One quarter-circle of a spray arch: it feeds four nozzles and also holds them in place. A sprayer has one on the left and one on the right, fed separately.

- Centreline radius 555, through 90°, from a level foot joint to the crown.
- An 18 mm hose nipple is welded to the foot. At the crown an 18 mm disc closes the pipe and joins it to the other half.
- Two 18 mm stainless braces are welded on from inside the arch, 20.8° and 62° up from the foot, and a mast tie at the rear of the crown.
- The four nozzles share the quarter evenly, 22.5° each. Their welded bosses stand on the rear face, with 5 mm bores.
- 20 bar; each nozzle passes 2.1 l/min.
- Copper and sulphur mixes inside and out, and knocks from branches.
- One part for both sides, if possible; 400 a year in all.

Pipe and support are one piece here, so the tube is chosen for knocks and welding more than for pressure. It is 304 stainless, 18 mm outside to match nipple and disc, with a 2 mm wall. At 20 bar the hoop stress is only 2 × 7 / 2 = 7 MPa. Through the 14 mm bore, four nozzles draw 8.4 l/min at 0.9 m/s, so the last one gets nearly the same pressure as the first.

A radius of 555 mm is about 31 times the tube's diameter, and plain rolls bend it without flattening.

The 5 mm holes are drilled after rolling, in a jig, through the rear wall only. They lie at 11.25°, 33.75°, 56.25° and 78.75°. That pattern is the same from either end, so a half can serve left or right: it is simply fitted with its other end at the foot.

The model, in CadQuery:

```python
"""Arch half. A quarter circle about z, with a hole for each nozzle boss."""

from math import cos, radians, sin
import cadquery as cq

SPRAY_D = 18
SPRAY_WALL = 2
ARCH_R = 555
NOZZLE_ANGLES = (11.25, 33.75, 56.25, 78.75)
BOSS_BORE = 5

SPRAY_R, SPRAY_BORE = SPRAY_D / 2, SPRAY_D - 2 * SPRAY_WALL

arch = (
    cq.Workplane("XZ")
    .pushPoints([(ARCH_R, 0)])
    .circle(SPRAY_R)
    .circle(SPRAY_BORE / 2)
    .revolve(90, (0, 0, 0), (0, 1, 0))
)
bores = (
    cq.Workplane("XY")
    .pushPoints([(ARCH_R * cos(radians(a)), ARCH_R * sin(radians(a))) for a in NOZZLE_ANGLES])
    .circle(BOSS_BORE / 2)
    .extrude(SPRAY_D)
)

result = arch.cut(bores)
```
